Service staff plug into a mobile robot at a row of sockets low in its front skirt. This part carries the sockets and closes the skirt's cut-out. Positions are from its middle, across and up.

- Cut-out: 360.6 mm wide, with 5.3 mm corners and 40 mm of height free. The part should look even in it and lie flush.
- Bracket behind: face 1.52 mm inside the skirt's outer surface, M4 threads at (0, 0), (±170, 0) and (±150, ±12.5), and two windows of 106 × 26 mm at ±89.
- Two network sockets at ±120: mouth 16 × 13 mm, 1 mm low.
- Video socket at 80: mouth 20 × 10 mm.
- These three mount from behind, with M3 inserts 27.5 mm apart.
- Double USB socket at 50: two mouths of 12.5 × 5 mm, one above the other at ±5 mm, snap-in.
- Plugging by hand; 200 a year.

Lying flush settles the thickness: the bracket's face is 1.52 mm back, so the panel is 1.52 mm sheet. Plugs push on it, but the bracket backs it everywhere except at its two windows, and thin DC01 steel is stiff enough across those. It is painted.

The outline is 360 × 39.5 mm with 5 mm corners, which leaves an even 0.3 mm joint at the ends. Each socket mouth gets the same 0.3 mm all round, so the sockets drop in without filing and the gaps look alike. The network openings sit 1 mm below the middle line, as their sockets do.

Six 3.4 mm holes take the socket screws. Seven 4.5 mm holes meet the bracket's threads, and their play lets the fitter centre the panel in the cut-out. Everything is a hole in a flat blank, so one laser program makes it, with no bends.

The part in CadQuery (millimetres):

```python
"""Port panel."""

import cadquery as cq


def corners(across, along, centre=(0, 0)):
    return [(centre[0] + i * across / 2, centre[1] + j * along / 2) for i in (-1, 1) for j in (-1, 1)]


T_SKIN = 1.52
CLEAR = {3: 3.4, 4: 4.5, 5: 5.5, 6: 6.6, 8: 9, 10: 11}
SEAM = 0.3  # gap between pieces that can be set
PORT_W = 360
PORT_H = 39.5
PORT_R = 5
PORT_SCREWS = [(-170, 0), (0, 0), (170, 0)] + corners(300, 25)
NETWORK_X, USB_X, VIDEO_X, SOCKET_PITCH = (-120, 120), 50, 80, 27.5
NETWORK_MOUTH, USB_MOUTH, USB_PITCH, VIDEO_MOUTH = (16, 13), (12.5, 5), 10, (20, 10)


def rounded_plate(width, height, radius):
    return (
        cq.Workplane("XY")
        .box(width, height, T_SKIN, centered=(True, True, False))
        .edges("|Z")
        .fillet(radius)
    )


SOCKET_SCREWS = [(x + way * SOCKET_PITCH / 2, 0) for x in (*NETWORK_X, VIDEO_X) for way in (-1, 1)]

panel = (
    rounded_plate(PORT_W, PORT_H, PORT_R)
    .faces(">Z")
    .workplane(origin=(0, 0, 0))
    .pushPoints(PORT_SCREWS)
    .hole(CLEAR[4])
    .faces(">Z")
    .workplane(origin=(0, 0, 0))
    .pushPoints(SOCKET_SCREWS)
    .hole(CLEAR[3])
)

mouths = [((x, -1), NETWORK_MOUTH) for x in NETWORK_X] + [((VIDEO_X, 0), VIDEO_MOUTH)] + [((USB_X, way * USB_PITCH / 2), USB_MOUTH) for way in (-1, 1)]
for (x, y), (width, height) in mouths:
    panel = panel.cut(rounded_plate(width + 2 * SEAM, height + 2 * SEAM, 0.5).translate((x, y, 0)))

result = panel
```
